- Holds an 85 g ink cartridge in a moving print carriage and presses it on to its electrical contacts. The customer frees it with a thumb.
- Datum: the seat on the carriage's front. y runs rearward from it, z up from its two pilot holes of 1.7 mm, which are 10 mm apart.
- Seat: two 4.6 mm bosses at the holes, and a rib 18 mm wide from z -9 to -7.
- Carriage wall: its face is at y 5.5, up to z 14.
- Cartridge when seated: 41 mm wide, front face at y 8.5, top at z 36, with a 1 mm chamfer between them. It goes in from above.
- Force on the cartridge: about 5 N rearward and 7 N down.
- Thumb force to release: at most 15 N.
- A fixed wall passes below at z -12.
- 3,000 a year.

Both forces can come from one sloping face on the cartridge's top front edge. At 35° to the horizontal, 7 N down brings 7 x tan 35° = 4.9 N rearward, which is what the contacts need.

So the part is a single leaf, 20 mm wide and 0.6 mm thick, cut from stainless spring steel and bent three times. Its flat foot is screwed to the bosses, and its heel bears on the rib. The leaf then leans toward the cartridge, passes over the edge at 35° and turns back forward into a tab. That tab guides the cartridge past the nose on the way in, and it is also where the thumb pushes.

A leaf bent to the shape that it has against the seated cartridge would only touch it, and press with no force at all. The 7 N and 4.9 N push the nose forward by a little over 2 mm, and the free leaf must reach that much further back. The bend above the screws therefore leans the leaf 4° further toward the cartridge, 13° from upright instead of 9°. Over the 31 mm from that bend up to the cartridge's top edge this gives 31 x tan 4° = 2.2 mm. The model shows the free leaf: its slope stands at 31°, and the load brings it back to about 35°.

The tab ends 50 mm above the screws. At the full 15 N the stress across the two holes is 15 x 50 / (15 x 0.6² / 6) = 830 MPa, which spring-hard 301 bears. The tab's corners are rounded by 4 mm for the thumb, and tumbling takes off the burrs.

The model, in CadQuery:

```python
"""Cartridge spring. A leaf on the carriage's front. The cartridge pushes it aside going in; its nose then bears on the top edge,
with 5 N toward the contacts and 7 N down. A thumb on its tab frees the cartridge with 10 N.
The leaf is drawn free: for these forces it leans 4 degrees further toward the cartridge than when it is seated.

The brief's datum lies at y 64.5 and z 136 here, and the screws on either side of x -18."""

import math
import cadquery as cq

SMALL_CLEAR = 2.5
LEDGE_Z = 172
CARTRIDGE_AT = (-18, 96)
CARTRIDGE_L = 46
CARTRIDGE_EDGE = 1
LEAF_T, LEAF_W, LEAF_R, LEAF_Y, LEAF_Z = 0.6, 20, 2.4, 64.5, (127, 141)  # LEAF_Z: its flat foot
LEAF_KNEE = 5
LEAF_NOSE = 3
LEAF_SLOPE = 35
LEAF_TIP = (67, 186)
LEAF_LEAN = 4  # of the free leaf, beyond the seated shape that the knee, nose, slope and tip give
LEAF_SCREWS = [(CARTRIDGE_AT[0] + s * 5, 136) for s in (-1, 1)]


def tan(degrees):
    return math.tan(math.radians(degrees))


def bent_strip(corners, t, r, x, width):
    """A strip centred on x: one face follows the corners (y, z), the other lies to the left of it. r: the bends' inner radius."""
    points = [cq.Vector(*c) for c in corners]
    ways = [(b - a).normalized() for a, b in zip(points, points[1:])]
    near, far = [], []
    for p, come, go in zip(points, ways[:1] + ways, ways + ways[-1:]):
        q = p + cq.Vector(0, 0, t / (1 + come.dot(go))).cross(come + go)
        turn = come.cross(go).z
        near.append((p.x, p.y, r + t * (turn > 0)))
        far.append((q.x, q.y, r + t * (turn < 0)))
    strip = (
        cq.Workplane("YZ", origin=(x, 0, 0))
        .polyline([p[:2] for p in near + far[::-1]])
        .close()
        .extrude(width / 2, both=True)
    )
    for u, v, radius in near[1:-1] + far[1:-1]:
        strip = strip.edges(cq.selectors.NearestToPointSelector((x, u, v))).fillet(radius)
    return strip


def freed(u, v):
    """Where a point (y, z) of the seated leaf lies when the leaf is free: turned toward the cartridge about the first bend."""
    u, v, lean = u - LEAF_Y, v - LEAF_Z[1], math.radians(LEAF_LEAN)
    return LEAF_Y + u * math.cos(lean) + v * math.sin(lean), LEAF_Z[1] + v * math.cos(lean) - u * math.sin(lean)


x, y = CARTRIDGE_AT[0], CARTRIDGE_AT[1] - CARTRIDGE_L / 2 + CARTRIDGE_EDGE
seated = [*[(y + u, LEDGE_Z + u * tan(LEAF_SLOPE)) for u in (-LEAF_KNEE, LEAF_NOSE)], LEAF_TIP]
corners = [*[(LEAF_Y, z) for z in LEAF_Z], *[freed(*corner) for corner in seated]]

leaf = bent_strip(corners, LEAF_T, LEAF_R, x, LEAF_W)
leaf = (
    leaf.edges()
    .filter(lambda e: e.Length() < 2 * LEAF_T)
    .sort(lambda e: e.Center().z)[-2:]
    .fillet(4)
)
screw_holes = (
    cq.Workplane("XZ", origin=(0, LEAF_Y, 0))
    .pushPoints(LEAF_SCREWS)
    .circle(SMALL_CLEAR / 2)
    .extrude(LEAF_T)
)

result = leaf.cut(screw_holes)
```
